Under the 80 mm wide spine of a sliding board pusher, a 60 mm square arm hangs on a 20 mm cross pin 118 mm below the spine, and the pin needs a support on each side of the arm, 64 mm apart inside and no wider than the spine outside. The same supports hold a 10 mm thick stop behind the arm, reaching 50 mm below the pin, and an 8 mm plate in front of it with 2 mm of play. A jam pushes the arm's tip with 1.5 kN, 461 mm below the pin, which puts 6.2 kN on each support at the pin and 6.9 kN the other way at the stop; 240 are needed a year.

Each support is a plain rectangle of S235, 80 × 168 × 8 mm, laser-cut, tumbled and welded on edge under the spine. Two 8 mm plates with 64 mm between them are exactly as wide as the spine.

The 80 mm width is the sum of what lies between the supports: the 60 mm arm, the 10 mm stop, the 8 mm front plate and its 2 mm play. The plate runs from the spine to 50 mm below the pin, where the stop ends.

The worst bending is at the spine: 0.75 kN × 579 mm = 434 N m on each plate, or 51 MPa. The pin presses on its hole with 6,200 / (20 × 8) = 39 MPa.

The two 20 mm holes are drilled and reamed in line after welding, so the pin passes both without binding.

The part in CadQuery (millimetres):

```python
"""Hanger cheek."""

import cadquery as cq

BEARING_BORE = 20
PLATE = 10
SPINE_H = 60
SPINE_Z = 1703
ARM_Z = 1555
ARM_W = 60
HANGER_T = 8
HANGER_Z = 1505
HANGER_W = ARM_W + 2 * PLATE

HANGER_TOP = SPINE_Z - SPINE_H / 2 - ARM_Z
HANGER_BOTTOM = HANGER_Z - ARM_Z

cheek = (
    cq.Workplane("XY")
    .center(0, (HANGER_BOTTOM + HANGER_TOP) / 2)
    .rect(HANGER_W, HANGER_TOP - HANGER_BOTTOM)
    .extrude(HANGER_T / 2, both=True)
    .cut(cq.Workplane("XY").circle(BEARING_BORE / 2).extrude(HANGER_T / 2, both=True))
)

result = cheek
```
